A drone motor stands on top of a 20 mm square arm, and this part sits under the arm to hold it there. Take the motor's axis as datum, with x along the arm.

The motor has four M3 threads on a 32 mm circle. Those at x = ±16 are reached through the arm, which is solid enough there to be clamped hard. Those at y = ±16 are reached past its sides. Screw heads are 5.7 mm across and bear on this part. All four screws have a nylon patch on the thread, against loosening. The landing leg drops down from x = 25, so stay inboard of that.

The rotor lifts up to 20 N, and the motor's torque peaks at 0.6 N m. Expect vibration and rain. Yearly need: 800.

Two screws do the real clamping, through the arm; the pair beside it only keep the motor from rocking on a seat 20 mm wide. That allows a thin plate: 2 mm aluminium 6061-T6, routed, tumbled and anodised black.

It is 45 mm along the arm, which ends 2.5 mm short of the leg, and 41 mm across. The outline tapers from the broad middle to an 11 mm wide lobe at each side screw, enough to seat a 5.7 mm head. Corners are rounded to 3 mm.

The side screws stand 6 mm outside the arm's faces, with nothing between plate and motor there to stop the plate bending, so they are tightened to only 0.1 N m beyond the drag of their nylon patches. That drag alone can exceed 0.1 N m, so it is measured on each screw before the head seats, and added to the driver's setting. All four holes are 3.2 mm. There is a 9 mm hole in the middle.

The part in CadQuery (millimetres):

```python
"""Clamp plate. Two screws clamp the motor through the arm; the two beside the arm only steady it, at 0.1 N m beyond the drag of their nylon patches."""

import cadquery as cq

CLAMP_T, CLAMP_L, CLAMP_W, CLAMP_LOBE = 2, 45, 41, 11
M3_HOLE = 3.2
PLATE_R = 3
VENT_D = 9
MOTOR_PCD = 32

quarter = [(CLAMP_L / 2, 6), (12, 10.5), (CLAMP_LOBE / 2, 15), (CLAMP_LOBE / 2, CLAMP_W / 2)]
half = quarter + [(-x, y) for x, y in quarter[::-1]]
plate = (
    cq.Workplane("XY")
    .polyline(half + [(-x, -y) for x, y in half])
    .close()
    .extrude(CLAMP_T)
    .edges("|Z")
    .fillet(PLATE_R)
    .faces(">Z")
    .workplane(origin=(0, 0, CLAMP_T))
    .polarArray(MOTOR_PCD / 2, 0, 360, 4)
    .hole(M3_HOLE)
    .faces(">Z")
    .workplane(origin=(0, 0, CLAMP_T))
    .hole(VENT_D)
)

result = plate
```
